Everything the lifter weighs and carries, 530 kg or 5.2 kN, hangs on this one piece. It passes the load from a round sling into two steel plates.

Along its axis, from the rear: a 5 mm plate at 0 to 5 mm with a 45 mm hole, and a 5 mm plate at 83 to 88 mm with a 15 mm hole. The 1 t sling is 30 mm wide when loaded and must stay centred at 22 mm, because that position keeps the lifter within 6 degrees of plumb empty and 5 degrees with 455 kg. It needs a smooth round seat of at least 25 mm.

The piece goes in from the rear and is held by an M10 x 25 bolt with a 2 mm washer, 20 mm across, from the front, set in medium thread locker. The bolt must not carry the load. The frame can swing sideways on the sling. Nothing may stand out behind the rear plate. Indoors, 60 a year.

Every feature is round and on one axis, so this is a turned part in C45, zinc plated against rust.

Both ends are journals, which keeps the load off the bolt. The rear flange, 44.4 mm across, bears in the 45 mm hole. A 14.4 mm pilot bears in the 15 mm hole. The pilot is 4.5 mm long, half a millimetre less than the plate, so the washer clamps the plate against the shoulder at 83 mm. When the frame swings, the sling drags at the spool and so at the bolt; the thread locker keeps the bolt from working loose.

The sling's waist is 28 mm across and 31 mm wide, centred at 22 mm between two 6.5 mm flanges. The flanges' edges are chamfered by 1 mm.

The rear plate takes 76 per cent of the load, 4.0 kN, at 19.5 mm from the sling's middle. That is 77 N m on 2,155 mm³, or 36 MPa. The M10 hole is blind, with 26 mm of thread, and ends well short of this solid section.

CAD program (build123d, mm):

```python
"""Lift spool. Its rear flange bears in the lug and its pilot in the lift plate, so the bolt only keeps it in; the flanges hold the sling to its place."""

from build123d import *

PITCH = {3: 0.5, 4: 0.7, 5: 0.8, 6: 1, 8: 1.25, 10: 1.5}
TUBE = 50
BACK = 50  # depths count from the free lips of the suction pads toward the front; the frame's tubes begin here, and the front plate lies on their FACE
FACE = BACK + TUBE
LIFT_DEPTH = 39  # the sling lies between the empty and the loaded centre of gravity: 6 degrees off plumb empty, 5 with 455 kg
SPOOL_D = 28
SPOOL_WAIST = 31
SPOOL_CHEEK = 6.5
LUG_HOLE, PILOT_HOLE, SPOOL_PLAY, PILOT_L = 45, 15, 0.6, 4.5  # the spool's two journals
SPOOL_THREAD, SPOOL_DRILL = 26, 30  # depths of the blind M10 hole
LUG_BACK = LIFT_DEPTH - SPOOL_WAIST / 2 - SPOOL_CHEEK
UP = (Align.CENTER, Align.CENTER, Align.MIN)


def peg(d, start, end, mode=Mode.ADD):
    """A cylinder from point to point."""
    way = Vector(end) - Vector(start)
    with Locations(Plane(start, z_dir=way)):
        Cylinder(d / 2, way.length, align=UP, mode=mode)


def rod(d, low, high, mode=Mode.ADD):
    """A cylinder along z."""
    peg(d, (0, 0, low), (0, 0, high), mode)


SPOOL_FLANGE_D, PILOT_D = LUG_HOLE - SPOOL_PLAY, PILOT_HOLE - SPOOL_PLAY
SPOOL_SHOULDER, SPOOL_NECK = FACE - LUG_BACK, SPOOL_WAIST + 2 * SPOOL_CHEEK
SPOOL_L = SPOOL_SHOULDER + PILOT_L

with BuildPart() as spool:
    rod(SPOOL_D, 0, SPOOL_SHOULDER)
    rod(SPOOL_FLANGE_D, 0, SPOOL_CHEEK)
    rod(SPOOL_FLANGE_D, SPOOL_NECK - SPOOL_CHEEK, SPOOL_NECK)
    chamfer(spool.edges().filter_by(GeomType.CIRCLE).group_by(SortBy.RADIUS)[-1], 1)
    rod(PILOT_D, SPOOL_SHOULDER, SPOOL_L)
    chamfer(spool.edges().sort_by(Axis.Z)[-1], 0.5)
    with Locations((0, 0, SPOOL_L)):
        Hole(10 / 2, SPOOL_THREAD)
        Hole((10 - PITCH[10]) / 2, SPOOL_DRILL)

result = spool.part
```
